Two of these walls, one piece for either side, stand between the end walls of an instrument tower, 93 mm apart, and carry a top cap at 297 mm; positions are from the middle of the bottom edge on the inner face. M4 screws come up from the base at ±30 mm and enter 10 mm, M3 screws enter both upright edges by 6 mm at heights of 52.5, 152.5 and 252.5 mm, all 4 mm behind the inner face, and a circuit board stands on six M3 studs, 4 mm long, at ±39 mm, heights 35, 127 and 178 mm. The board's two hottest spots press 18 mm square thermal pads on the wall at 28.5 mm, heights 106 and 199 mm; a wall may weigh 400 g, and 100 are needed a year.

An M4 thread in the bottom edge leaves 2 mm of metal on each side in an 8 mm plate, so that is the thickness. Solid, the wall would weigh about 600 g. Three pockets, milled 5.5 mm deep from the inner face, take off about 240 g and leave a 2.5 mm skin.

What remains follows the screws and the heat. An 11 mm rim holds the edge threads and the board's studs, and an 18 mm sill holds the 11.5 mm deep base threads. Between the pockets, two ribs 18 mm high keep the full thickness just where the thermal pads press, and spread the heat to both rims.

Front and back are alike, so the same wall serves on either side of the tower. Aluminium 6061-T6 conducts well and takes clean threads. The pocket corners have an 8 mm radius, which lets a stout cutter clear them quickly.

The model, in build123d:

```python
"""Side wall. y is up, and the inner face is at z = SIDE_T. Front and back are alike."""

from build123d import *

FOOT_H = 3
BASE_T = 10
DECK = FOOT_H + BASE_T
TOWER_D = 105
TOWER_H = 305
END_T = 6
SIDE_T = 8
CAP_T = 8
INSIDE_D, SIDE_H, TOWER_MID = TOWER_D - 2 * END_T, TOWER_H - CAP_T, TOWER_H / 2
SIDE_SKIN, SIDE_RIM, SIDE_SILL, POCKET_R = 2.5, 11, 18, 8  # lightening pockets
WALL_SCREW_PITCH = 100
WALL_SCREW_ROWS = [TOWER_MID + k * WALL_SCREW_PITCH for k in (-1, 0, 1)]
BASE_SCREW_SPAN = 60
EDGE_THREAD, BASE_THREAD, STANDOFF_THREAD = 7, 11.5, 5  # tapped depths
BOARD_CORNER = (9, 19)
BOARD_HOLES = [(u, v) for u in (4.5, 82.5) for v in (29, 121, 172)]  # from the board's lower corner; clear of two motors that stand in the tower, so that a key reaches the board's screws
BOARD_MID = DECK + TOWER_MID - BOARD_CORNER[1]
CHANNELS, MOTOR_ROW, BRIDGE_GAP = (38, 55, 72), 34, 12.5
WAIST_BRIDGES = [(CHANNELS[2], BOARD_MID + k * (MOTOR_ROW + BRIDGE_GAP)) for k in (-1, 1)]
GAP_PAD_W = 18
UP = (Align.CENTER, Align.CENTER, Align.MIN)


def bore(at, toward, d, depth):
    """A flat-bottomed hole in the part being built."""
    with Locations(Plane(at, z_dir=toward)):
        Cylinder(d / 2, depth, align=UP, mode=Mode.SUBTRACT)


STANDOFFS = [(BOARD_CORNER[0] + u - TOWER_D / 2, BOARD_CORNER[1] + v - DECK) for u, v in BOARD_HOLES]
RIB_EDGES = [BOARD_CORNER[1] + v - DECK + k * GAP_PAD_W / 2 for _, v in WAIST_BRIDGES for k in (-1, 1)]
SIDE_POCKETS = list(zip([SIDE_SILL, *RIB_EDGES[1::2]], [*RIB_EDGES[::2], SIDE_H - SIDE_RIM]))

with BuildPart() as wall:
    Box(INSIDE_D, SIDE_H, SIDE_T, align=(Align.CENTER, Align.MIN, Align.MIN))
    with BuildSketch(Plane.XY.offset(SIDE_SKIN)):
        for low, high in SIDE_POCKETS:
            with Locations((0, (low + high) / 2)):
                RectangleRounded(INSIDE_D - 2 * SIDE_RIM, high - low, POCKET_R)
    extrude(amount=SIDE_T, mode=Mode.SUBTRACT)
    for k in (-1, 1):
        bore((k * BASE_SCREW_SPAN / 2, 0, SIDE_T / 2), (0, 1, 0), 4, BASE_THREAD)
        for h in WALL_SCREW_ROWS:
            bore((k * INSIDE_D / 2, h, SIDE_T / 2), (-k, 0, 0), 3, EDGE_THREAD)
    for x, h in STANDOFFS:
        bore((x, h, SIDE_T), (0, 0, -1), 3, STANDOFF_THREAD)

result = wall.part
```
